An open-vented hot water tank hangs inside a coffee brewer's column. Design its upright wall.

Datum: the wall's top edge and the tank's axis.

- A flat ring with a 130.2 mm bore is welded round the top, and a dished bottom, 130 mm outside and 16 mm high, to the lower edge.
- The tank passes through a 132 mm opening 72 mm below the top. The column's foot lies 373 mm below the top.
- Water stands up to 11 mm below the top. The whole tank must hold at least 3.5 L.
- Brewing outlet: a fitting with a 6 mm stub, 47 mm down, at −45°. Faucet outlet: an 11 mm stub, 39 mm down, at +45°.
- Drinking water at up to 100 °C, with no pressure but its own depth.
- There is no deep-drawing press in the shop.
- 3,000 a year.

With no press for a deep can, the wall is a flat sheet: laser cut with its two holes, rolled to 130 mm outside and seam welded. I take 304 for hot drinking water. The water's own depth loads it with only 0.03 bar, so the 1 mm thickness is there for rolling and welding, not for strength.

The diameter is set by the ring and the opening, and the height by the volume. Inside, the tube has 128.7 cm². At 307 mm high, less the 11 mm of air, it holds 3.8 L, and the bottom brings that to about 4 L. With the bottom on, the tank ends 323 mm down, 50 mm above the column's foot.

Both outlets lie near the top, where the hottest water gathers. Their holes are 6.2 and 11.2 mm, 0.2 mm over the stubs, so the fittings centre themselves for welding.

The model, in OpenSCAD:

```openscad
// Tank shell.

$fn = 96;

T = 1; // stainless sheet
PLATE = 2; // stainless plate
FAUCET = [75, 34];
TANK_R = 65;
STANDOFF = 70;
TANK_Z = T + STANDOFF + PLATE;
SHELL_H = 307;
PORT_Z = 25;
STUB_PLAY = 1.2;
BREW_BORE = 5;
FAUCET_BORE = 10;
// angle on the tank, height over a level TANK_Z below the wall's top, tube's bore
OUTLETS = [
    [-45, T + PORT_Z, BREW_BORE],
    [45, FAUCET[1], FAUCET_BORE]
];

// A cutter for a hole through the tank's wall at this angle and height.
module drill(angle, z, d, deep = 2 * PLATE + 1) {
    rotate([0, 0, angle])
        translate([TANK_R, 0, z])
            rotate([0, 90, 0])
                cylinder(d = d, h = deep, center = true);
}

module shell() {
    difference() {
        translate([0, 0, -SHELL_H])
            linear_extrude(SHELL_H)
                difference() {
                    circle(TANK_R, $fn = 360);
                    circle(TANK_R - T, $fn = 360);
                }
        for (outlet = OUTLETS)
            drill(outlet[0], outlet[1] - TANK_Z, outlet[2] + STUB_PLAY);
    }
}

shell();
```
